Design the block that splits air and peroxide solution to a robot's two spray nozzles. The two media must never meet in it.

It hangs under a 3 mm plate. Datum: the plate's underside and the centre of a window in it, 31 mm in x and 37 mm in y. Two M4 nuts sit in the plate at x ±23, y 0; screws come from below.

Four hoses leave upward through the window, one of air and one of liquid for each nozzle. Air arrives from +x, liquid from -x. A pressure switch must read the air, also from -x. All fittings and the switch have M5 threads, 4 mm long; the outlet fittings are 10 mm across flats, the switch 14.

Air: 2 bar, 35 l/min. Liquid: hydrogen peroxide solution, 10 ml/min at about 1 bar. 200 a year.

Peroxide attacks many metals and decomposes on them, so the block is 316 stainless, passivated after machining. It is sawn from 38.1 x 19.05 mm flat bar to 56 mm, so only the ends need facing.

Two parallel bores of 4.2 mm, the M5 tapping size, run lengthwise 22 mm apart, with nearly 18 mm of solid steel between air and liquid. The air bore goes right through: hose at one end, switch at the other. The liquid bore is blind, 40 mm deep, just past its second outlet. No cross-drilling needs a plug.

Four outlets rise at x ±8, y ±11. That leaves room for the fittings' hexagons and keeps them inside the window. Each is drilled to 1 mm above its gallery's axis, which opens it well. All threads are 5.5 mm deep.

Two 4.5 mm holes at x ±23 pass between the bores, with over 6 mm of wall to each.

CAD program (CadQuery, mm):

```python
"""Manifold. z = 0 is its underside; the plate's underside, the brief's datum, lies on its top face at z = 19.05.
Air in the gallery at -y, which runs through to the pressure switch; liquid in the one at +y."""

import cadquery as cq

PITCH = {3: 0.5, 4: 0.7, 5: 0.8, 6: 1.0}  # ISO 261 coarse
CLEAR = {3: 3.4, 4: 4.5, 5: 5.5, 6: 6.6}  # ISO 273 medium
PORT_THREAD = 5.5
MANIFOLD, GALLERY_Y, GALLERY_Z, GALLERY_L, OUTLET_X, MANIFOLD_SCREW = (56, 38.1, 19.05), 11, 9, 40, 8, 23


def pair(x, y):
    return [(x, y), (-x, y)]


def four(x, y):
    return pair(x, y) + pair(x, -y)


AIR_INLET = cq.Workplane("YZ", origin=(MANIFOLD[0] / 2, -GALLERY_Y, GALLERY_Z))
SWITCH_PORT, LIQUID_INLET = (
    cq.Workplane("ZY", origin=(-MANIFOLD[0] / 2, y, GALLERY_Z)) for y in (-GALLERY_Y, GALLERY_Y)
)

(length, _, high), core = MANIFOLD, 5 - PITCH[5]
top = cq.Workplane("XY", origin=(0, 0, high))
outlets = four(OUTLET_X, GALLERY_Y)

manifold = (
    cq.Workplane("XY")
    .box(*MANIFOLD, centered=(True, True, False))
    .copyWorkplane(AIR_INLET)
    .hole(core, length)
    .copyWorkplane(LIQUID_INLET)
    .hole(core, GALLERY_L)
    .copyWorkplane(top)
    .pushPoints(outlets)
    .hole(core, high - GALLERY_Z - 1)
)
for inlet in (AIR_INLET, SWITCH_PORT, LIQUID_INLET):
    manifold = manifold.copyWorkplane(inlet).hole(5, PORT_THREAD)

result = (
    manifold.copyWorkplane(top)
    .pushPoints(outlets)
    .hole(5, PORT_THREAD)
    .copyWorkplane(top)
    .pushPoints(pair(MANIFOLD_SCREW, 0))
    .hole(CLEAR[4])
)
```
